The electronics of an underwater robot sit in a round housing closed by a plug at each end. This part is the housing's body; 30 are needed a year.

- Staff must see lamps and any water inside.
- It works at 40 m depth, 0.4 MPa, in sea water from -1 to 20 °C.
- Clamps fit an outside diameter of 114.3. The plugs' collars stand 540 apart.
- Equipment inside is up to 99.6 across.
- From each end, the plug is 105.4 in diameter for 10.2, then 103.8 to a depth of 29. Two O-rings of 3.5 cord lie between depths 14.5 and 26.2, on a root of 98.4, and want 15 to 25% squeeze.
- Three screw heads, 5.5 across, stand 3 high on the plug's 105.4 diameter, 120° apart and 8 from the end. They keep the plug in against 90 N when the air inside warms.

Seeing inside decides the material: clear cast acrylic tube, 114.3 by 101.6. It takes the 99.6 equipment with 1 mm a side. With the modulus halved to 1.5 GPa for creep, the 6.35 wall collapses at about 0.7 MPa, against 0.4 at depth.

Cast bores vary too much for O-rings, so each end is bored on the lathe to 104 for a depth of 32. That leaves 2.8 for the 3.5 cord: 20% squeeze.

The first 11 mm are opened to 105.6. An O-ring on its root measures 105.4 before it is squeezed, so it passes the screw holes without touching their edges. A taper 3 long then squeezes it gradually.

Three 6 mm holes at each end fit loosely round the 5.5 heads, which act as pegs and put no clamping stress in the acrylic. They lie outside the seals. At 90 N the heads bear on the hole walls with about 2 MPa.

The model, in CadQuery:

```python
"""Main tube."""

import cadquery as cq

LEAD_IN = 0.5
TUBE_D = 114.3
TUBE_BORE = 101.6
TUBE_FRONT = -300
TUBE_REAR = 240
TUBE_L = TUBE_REAR - TUBE_FRONT
SEAL_BORE, SEAL_BORE_L, SEAL_LEAD = 104, 32, 3  # 1.2 a side comes off the cast bore
RELIEF_D, RELIEF_L = 105.6, 11  # the O-rings pass the lock holes without touching them
LOCK_AT = 8
LOCK_HOLE = 6
LOCK_TURNS = (90, 210, 330)


def radial_hole(turn, z):
    """The cutter for one lock hole, from the outside of the tube inwards."""
    return (
        cq.Workplane("YZ", origin=(TUBE_D / 2, 0, z))
        .circle(LOCK_HOLE / 2)
        .extrude(-(TUBE_D - TUBE_BORE))
        .rotate((0, 0, 0), (0, 0, 1), turn)
    )


bore, seal, relief = TUBE_BORE / 2, SEAL_BORE / 2, RELIEF_D / 2
end = [(TUBE_D / 2, 0), (relief + LEAD_IN, 0), (relief, LEAD_IN), (relief, RELIEF_L), (seal, RELIEF_L + SEAL_LEAD), (seal, SEAL_BORE_L), (bore, SEAL_BORE_L + 1)]
tube = (
    cq.Workplane("XZ")
    .polyline(end + [(r, TUBE_L - z) for r, z in reversed(end)])
    .close()
    .revolve(360, (0, 0), (0, 1))
)
for z in (LOCK_AT, TUBE_L - LOCK_AT):
    for turn in LOCK_TURNS:
        tube = tube.cut(radial_hole(turn, z))

result = tube
```
